- Sits between the guide blocks and the moving slide plate of a vertical drilling head; one for each of two rails.
- Datum: midway between the two blocks of one rail, on their mounting faces.
- Blocks: 34 mm wide, centres 62.5 mm above and below the datum, each with four M4 threads at 26 x 26 mm.
- The blocks' faces stand 28 mm off the fixed plate. A brake on that plate stands out 48.5 mm, and the slide plate must pass in front of it.
- Each block is pushed or pulled with up to 170 N.
- The spacer moves with the head, so its mass counts.
- Workshop air with belting dust; 60 a year.

The slide plate must clear a brake that stands 48.5 mm out, while the blocks give only 28 mm. A thickness of 22 mm puts the plate at 50 mm, 1.5 mm clear.

One bar spans both blocks of a rail, so a single milled face sets them in line. It is 34 mm wide like the blocks and 169 mm long, which leaves 9 mm beyond the outer hole centres. Eight 4.5 mm holes let M4 screws pass from the slide plate into the blocks.

With 170 N a block, strength decides nothing, so I choose 6061-T6: the bar weighs 0.33 kg, and steel would weigh 1 kg. It is milled from plate and anodised. The two large faces must be parallel, and the two bars of one head equally thick, or the slide will bind.

CAD program (CadQuery, mm):

```python
"""Block spacer. The origin is midway between the blocks, but on the slide plate's side; the blocks' faces lie at y = 22."""

import cadquery as cq

Z_BLOCK, Z_BLOCK_HOLES, Z_BLOCK_Z = (61.4, 34, 28), (26, 26), (1100, 1225)  # HGH15CA
SPACER_T = 22
CLEARANCE = {3: 3.4, 4: 4.5, 5: 5.5, 6: 6.6, 8: 9, 10: 11}


def square(w, h):
    return [(u * w / 2, v * h / 2) for u in (-1, 1) for v in (-1, 1)]


span = Z_BLOCK_Z[1] - Z_BLOCK_Z[0]

result = (
    cq.Workplane("XZ")
    .rect(Z_BLOCK[1], span + 44)
    .extrude(-SPACER_T)
    .edges("|Y")
    .fillet(3)
    .faces("<Y")
    .workplane(origin=(0, 0, 0))
    .pushPoints([(u, v + side * span / 2) for side in (-1, 1) for u, v in square(*Z_BLOCK_HOLES)])
    .hole(CLEARANCE[4])
)
```
